We need a retractable locator for jigs with 8 mm holes, four to a fixture and 12,000 a year. It must stand at least 6 mm out of an aluminium work face, and sit below the surface when not wanted. It may not fall out or be mislaid.

Depths are from the front of the face. The bore is 8.0 mm wide down to 2.5 mm, 11 mm wide to 4 mm, and from there threaded M12 × 1 to 16.9 mm. A washer held by a circlip closes it at 17.2 mm; the washer's hole is 8.4 mm. The pin goes in from behind before the washer.

The user works it from the front with a 4 mm hex key, which can give 4 N·m against either stop. It has to stay where it is left while boards are pushed against it. Sawdust gets everywhere.

The pin is a screw with a smooth nose. A threaded collar, M12 × 1 and 3.5 mm long, moves it 1 mm a turn, and friction in the fine thread holds it at any height.

The total length is 16.9 mm. Resting on the washer at 17.2 mm, the nose is 0.3 mm under the surface. A 10.6 mm shoulder ends 7.2 mm from the rear and meets the step in the bore after 17.2 − 7.2 − 2.5 = 7.5 mm. The nose then stands 7.2 mm proud, and the same shoulder keeps the pin from leaving at the front.

The nose is ground to 7.95 mm, which slides in the 8 mm bore and in the jigs. A 4 mm socket, 3 mm deep, leaves 1.7 mm of wall around its corners, below the chamfer. Both ends are chamfered 0.5 mm.

In stainless 304 the ground nose needs no plating. At 12,000 a year the blank is cold headed with its socket and the thread is rolled.

The model, in OpenSCAD:

```openscad
/*
Alignment pin.

z = 0 is its rear end, which rests on the washer; z points to the front of the face.
FACE_T is the face's thickness. From its back come CLIP_EDGE, the circlip (CLIP_T) and the washer (SHIM_T).
*/

$fn = 96;
eps = 0.01;

BREAK = 0.5;  // chamfer on both ends
KEY = 4;  // for the user's hex key
SOCKET_DEPTH = 3;
FACE_T = 21;
PIN_D = 7.95;
PIN_STROKE = 7.5;
PIN_SUNK = 0.3;
PIN_GUIDE = 2.5;
PIN_SHOULDER = 10.6;
PIN_THREAD = 12;
PIN_THREAD_L = 3.5;
CLIP_EDGE = 1.2;
CLIP_T = 1;
SHIM_T = 1.6;
PIN_REST = CLIP_EDGE + CLIP_T + SHIM_T;
PIN_L = FACE_T - PIN_SUNK - PIN_REST;
PIN_COLLAR = FACE_T - PIN_GUIDE - PIN_STROKE - PIN_REST;

module pin() {
    rotate_extrude()
        polygon([
            [0, 0],
            [PIN_THREAD / 2 - BREAK, 0],
            [PIN_THREAD / 2, BREAK],
            [PIN_THREAD / 2, PIN_THREAD_L],
            [PIN_SHOULDER / 2, PIN_THREAD_L],
            [PIN_SHOULDER / 2, PIN_COLLAR],
            [PIN_D / 2, PIN_COLLAR],
            [PIN_D / 2, PIN_L - BREAK],
            [PIN_D / 2 - BREAK, PIN_L],
            [0, PIN_L]
        ]);
}

module socket() {
    translate([0, 0, PIN_L - SOCKET_DEPTH])
        cylinder(d = KEY / cos(30), h = SOCKET_DEPTH + eps, $fn = 6);
}

difference() {
    pin();
    socket();
}
```
